- Sprung jaw that stops a pump's silicone tube from creeping. The tube is 2.4 mm bore, 4.0 mm outside, and air must still pass.
- It closes onto the front face of a fixed block, 14.5 mm wide and 9.5 mm high. The tube runs along the 9.5 mm side and is laid in from one end of the 14.5 mm side.
- The block has a square well, 6.4 mm wide and 6.9 mm deep, centred 3 mm from the block's middle, away from the loading end.
- A 2.9 x 22 mm tapping screw comes through the well from behind. Its head seats 18.5 mm behind the front face and carries the return spring.
- The spring pulls with 5.1 N when shut and 9.5 N after the full 3 mm of lift.
- Gloved fingers lift it; ethanol wipes clean it.
- 200 a year.

To grip the tube without closing it, the jaw rests on the block and leaves a pocket 2.6 mm high. Two 0.8 mm walls take 1.6 mm of that, so about 1 mm of bore stays open whatever the spring does.

At the loading end a lip narrows the gap to 1.8 mm and keeps the tube in. Lifted 3 mm, the lip stands at 4.8 mm and the 4.0 mm tube passes. The nose is bevelled to a 4 mm mouth, which guides the tube to the gap.

A 5.8 mm square stem runs in the well with 0.3 mm a side, enough for a printed part, and keeps the jaw from turning. The screw cuts its thread in a 2.3 mm hole and holds along 10 mm.

Sintered PA12 suits 200 a year, takes the tapping screw and needs no mould. A finger at the nose bends the 9.5 x 6.4 mm section with 9.5 x 7.35 / 65 = 1.1 MPa. The nylon stands the ethanol.

CAD program (OpenSCAD, mm):

```openscad
// Retainer jaw, shut. z = 0 is the back of the block, whose front face is at z = 24;
// x = 0 is the block's middle, and the tube is laid in from the +x end.

$fn = 96;

RETAINER = [14.5, 9.5, 24];
JAW_GAP = 4;
JAW_T = 5;
STEM_X = -3;
STEM_FOOT = 17.5;
STEM = 5.8;
JAW_GRIP = 2.6;
eps = 0.01;

w = RETAINER[0];
h = RETAINER[1];
foot = RETAINER[2];
back = STEM_X + STEM / 2;
grip = foot + JAW_GRIP;
nose = foot + JAW_GAP;

// the tube lies in the gap, behind a lip
module jaw_profile() {
    polygon([
        [-w / 2, foot],
        [back, foot],
        [back, grip],
        [4.5, grip],
        [5.3, grip - 0.8],
        [6.3, grip - 0.8],
        [w / 2, nose],
        [w / 2, nose + JAW_T],
        [-w / 2, nose + JAW_T]
    ]);
}

module jaw() {
    difference() {
        union() {
            rotate([90, 0, 0])
                linear_extrude(height = h, center = true)
                    jaw_profile();
            translate([STEM_X - STEM / 2, -STEM / 2, STEM_FOOT])
                cube([STEM, STEM, foot - STEM_FOOT + eps]);
        }
        translate([STEM_X, 0, STEM_FOOT - eps])
            cylinder(r = 1.15, h = 11.5 + eps);
    }
}

jaw();
```
